- Fills the gaps beside a delivery tray, so that its screws can be tightened without bending sheet metal.
- Datum: the tray's side flange, 1.5 mm steel.
- Outside the flange, the machine's wall is 6 mm away.
- Further along, on the inside of the flange, the flattened end of a tube stay is 6 mm away; this end is 14.9 mm wide.
- An M5 screw runs through each gap.
- Load: about 200 N across the screw, with the tray full and a hand on its end, besides the screw's own clamping force of up to 5 kN.
- It is held in the gap by hand while the screw goes in.
- Dry room.
- 1,200 a year.

Both gaps are 6 mm, so one ring fits all four places on a machine. It is 6 mm long, with a 5.5 mm bore that clears the M5 screw.

I make it 10 mm in diameter. It then sits wholly on the flattened tube, and its end face of 46 mm², inside the chamfer, takes 5 kN of clamping at about 110 MPa. The screw can thus be pulled up tight, and friction at the faces carries the 200 N. In an open gap the same load would put the screw in bending.

The steel is free-cutting 11SMnPb30 in a stock diameter, so the part is only drilled, faced and parted off on a bar lathe. The outer rims have 0.3 mm chamfers, which take off the burr and spare the paint. Zinc plating is enough in a dry room. Both ends are alike, so it cannot go in the wrong way round.

The part in FreeCAD (millimetres):

```python
"""Short spacer."""

import FreeCAD as App
import Part
from FreeCAD import Vector

M3 = 3
M4 = 4
M5 = 5
M6 = 6
M12 = 12
CLEAR = {M3: 3.4, M4: 4.5, M5: 5.5, M6: 6.4, M12: 12.3}
INSIDE = 404
HALF = INSIDE / 2
ROD_D = 10
TRAY_HALF = 196
SHORT_SPACER = HALF - TRAY_HALF

bore = CLEAR[M5]
edge = 0.3

rod = Part.makeCylinder(ROD_D / 2, SHORT_SPACER)
rims = [e for e in rod.Edges if isinstance(e.Curve, Part.Circle)]
rod = rod.makeChamfer(edge, rims)

hole = Part.makeCylinder(bore / 2, SHORT_SPACER + 2, Vector(0, 0, -1))
result = rod.cut(hole)

Part.show(result)
```
